- Gives a profile rail a straight, flat bed on a welded box beam whose 10 mm mild-steel wall is not flat enough.
- Three in line carry one 3,600 mm rail. The mill's stroke is 2 m, and each length must be set true to the one before.
- Datum: rail centre line. The rail is 34 wide and needs a straight edge to be pressed against on one side.
- Rail screws are M8 at 80 pitch, the first 40 mm from each end of a length. They reach 8 mm below the rail.
- Guide blocks run 7.5 mm above the rail's foot and reach 50 mm to each side.
- Each block pulls up to 3.2 kN off the beam and pushes 1.5 kN sideways.
- 360 a year.

Accuracy has to come after welding, so the seat goes on as plain 90 x 15 flat bar and is milled in place. S235 welds to the beam without trouble.

Each length is 1,200 mm. A 2 m stroke cuts it in one setting and still reaches 800 mm of the finished neighbour for clocking.

Milling takes the bed down to 10 mm and leaves a land 28 mm wide and 5 mm high. The land's edge lies 17 mm from the centre line, so it is the shoulder for the 34 mm rail. At 5 mm it stays 2.5 mm below the passing blocks.

The M8 threads are tapped through the 10 mm bed, in line, after welding. The screws fill 8 mm of them. The milled faces stay bare and are oiled, because paint would spoil the fit.

The part in FreeCAD (millimetres):

```python
"""Rail seat."""

import FreeCAD as App
import Part
from FreeCAD import Vector

UP, DOWN, RIGHT = Vector(0, 0, 1), Vector(0, 0, -1), Vector(1, 0, 0)
SEAT_L = 1200  # three lengths to a rail
SEAT_T, SEAT_BAR, SEAT_W = 10, 15, 90
RAIL_W = 34
RAIL_PITCH = 80


def row(length, pitch, y, z):
    count = round(length / pitch)
    return [Vector((k - (count - 1) / 2) * pitch, y, z) for k in range(count)]


def tapped(spots, way, screw, depth):
    return [Part.makeCylinder(screw / 2, depth, spot, way * -1) for spot in spots]


RAIL_SEAT_HOLES = tapped(row(SEAT_L, RAIL_PITCH, 0, SEAT_T), UP, 8, SEAT_T)
shoulder = RAIL_W / 2
side = 1
holes = RAIL_SEAT_HOLES

outline = [
    (-side * SEAT_W / 2, 0),
    (side * SEAT_W / 2, 0),
    (side * SEAT_W / 2, SEAT_BAR),
    (shoulder, SEAT_BAR),
    (shoulder, SEAT_T),
    (-side * SEAT_W / 2, SEAT_T),
]
points = [Vector(-SEAT_L / 2, y, z) for y, z in outline]
profile = Part.Face(Part.makePolygon(points + points[:1]))
bar = profile.extrude(RIGHT * SEAT_L)
bar = bar.cut(holes)

result = bar
Part.show(result)
```
